Forty thousand a year are needed of the loop that carries one side of a pool cleaner over tile and plaster at 16 m/min. It runs on two equal wheels with fixed centres 182 mm apart and no adjuster. Each rim is 166.4 mm across and 31.5 mm wide, with 52 cross grooves 3.5 mm deep, about 6 mm wide at the mouth and 3.4 mm at the floor. An unbroken ridge 4 mm wide interrupts the grooves, its middle 18 mm from the rim's inner edge. The wheel centres should stand 90 mm above the floor. One wheel drives, with up to 59 N at the rim in a stall. The owner fits the loop by hand and counts its turns by eye to check the speed. Chlorinated water, grit and sun.

EPDM stands chlorine and sun, and a closed loop from a compression mould has no joint to fail. With fixed centres, the belt's own stretch must hold it on: its inside is moulded to a radius of 76.9 mm about centres 168.6 mm apart, for rims of 83.2 mm at 182 mm, which stretches the loop by 8%. The band is 38 mm wide and 2.2 mm thick, so the 63 N that its pulling run bears in a stall puts only 0.8 MPa in it. Inside are two rows of 88 cogs, 5 mm apart, at 9.4 mm pitch, which the stretch brings to the grooves' 10.1 mm; the rim's ridge runs between them and guides the loop. Outside, 44 ribs 4.6 mm high bring the tread to 90 mm, with chamfered ends. Four small pips between the ribs serve for counting and stay 1.1 mm below the tread. Each stands in the middle of its gap, at least 1.5 mm from the ribs' feet; close to one rib, it would leave a knife edge in the mould. A slight stretch would not do: in rubber of about 5 MPa modulus, 0.7% pulls each run with only 3 N. At 59 N the pulling run then gives by some 14%, or 25 mm, the other falls slack, and the cogs must be expected to jump. At 8% each run is pulled with 33 N. A stall adds half of its 59 N to one run and takes half from the other, which leaves 63 N and 4 N, so both stay taut while the loop is new. The loop takes up to 80 N to pull on by hand, and draws the wheels together with 67 N, which their axles must bear all the time. Whether cogs still jump in a stall must be tested, on aged loops too, since stretched rubber loses pull with time: once 4 of the 33 N are gone, as must be expected, one run falls slack in a stall.

The model, in CadQuery:

```python
"""Track. Drawn as moulded: the wheels stretch it by 8%, which keeps both runs taut in a stall while it is new. The origin lies midway between the wheel centres, in the middle of the band's width; x points to the rear wheel, z across the band."""

import math
import cadquery as cq

CENTRE_X, TREAD_R = 84.3, 83.7  # half the distance of the loop's two centres, and the tread's radius, as moulded; they become 91 and 90 on the wheels
BELT_IN = 76.9
BELT_OUT = 79.1
BELT_WIDTH = 38
RIBS, RIB_FOOT, RIB_TIP, RIB_CHAMFER = 44, 8, 3.6, 5
PIPS, PIP_SIZE = 4, (8, 4, 3.5)  # marks for counting the speed
SPROCKET_TEETH, BELT_TEETH = 52, 88
COG_HEIGHT, COG_FOOT, COG_TIP, COG_WIDTH = 3.2, 4.6, 2.8, 27
RIDGE = 4
RIDGE_PLAY = 0.5

PITCH_R = 2 * CENTRE_X / (BELT_TEETH - SPROCKET_TEETH) * SPROCKET_TEETH / math.pi


def turn(angle):
    return cq.Location((0, 0, 0), (0, 0, 1), angle)


def on_belt(share):
    """The place at that share of the loop from the top of the rear wheel: x along the belt, y outward from the wheel's centre."""
    run, arc = share % 1 * (4 * CENTRE_X + 2 * math.pi * PITCH_R), math.pi * PITCH_R
    half, run = divmod(run, 2 * CENTRE_X + arc)
    return turn(180 * half) * cq.Location((CENTRE_X - min(run, 2 * CENTRE_X), 0, 0)) * turn(180 * max(run - 2 * CENTRE_X, 0) / arc)


def along_belt(part, shares):
    """Copies of a part at those shares of the loop."""
    shape = part.val()
    return cq.Workplane("XY").pushPoints([on_belt(s) for s in shares]).eachpoint(lambda loc: shape.moved(loc))


half = BELT_WIDTH / 2
tread_side = [(BELT_IN, half - 0.3), (BELT_OUT + 0.5, half - 0.3), (TREAD_R + 0.5, half - RIB_CHAMFER)]
tread = (
    cq.Workplane("XY")
    .polyline([(-RIB_FOOT / 2, BELT_OUT - 0.4), (RIB_FOOT / 2, BELT_OUT - 0.4), (RIB_TIP / 2, TREAD_R), (-RIB_TIP / 2, TREAD_R)])
    .close()
    .extrude(half, both=True)
    .intersect(
        cq.Workplane("YZ")
        .polyline(tread_side + [(y, -z) for y, z in reversed(tread_side)])
        .close()
        .extrude(5, both=True)
    )
)
cog = (
    cq.Workplane("XY")
    .workplane(offset=RIDGE / 2 + RIDGE_PLAY)
    .polyline([(-COG_FOOT / 2, BELT_IN + 0.2), (-COG_TIP / 2, BELT_IN - COG_HEIGHT), (COG_TIP / 2, BELT_IN - COG_HEIGHT), (COG_FOOT / 2, BELT_IN + 0.2)])
    .close()
    .extrude(COG_WIDTH / 2 - RIDGE / 2 - RIDGE_PLAY)
)
pip = (
    cq.Workplane("XY")
    .box(PIP_SIZE[0], PIP_SIZE[2] + 0.8, PIP_SIZE[1], centered=(True, False, True))
    .translate((0, BELT_OUT - 0.8, 0))
)

band = (
    cq.Workplane("XY")
    .slot2D(2 * CENTRE_X + 2 * BELT_OUT, 2 * BELT_OUT)
    .extrude(half, both=True)
    .cut(cq.Workplane("XY").slot2D(2 * CENTRE_X + 2 * BELT_IN, 2 * BELT_IN).extrude(half + 1, both=True))
)
teeth = [k / BELT_TEETH for k in range(BELT_TEETH)]
track = (
    band.union(along_belt(tread, [k / RIBS for k in range(RIBS)]))
    .union(along_belt(cog, teeth))
    .union(along_belt(cog.mirror("XY"), teeth))
    .union(along_belt(pip, [k / PIPS + 4.5 / RIBS for k in range(PIPS)]))  # midway between two ribs
)

result = track
```
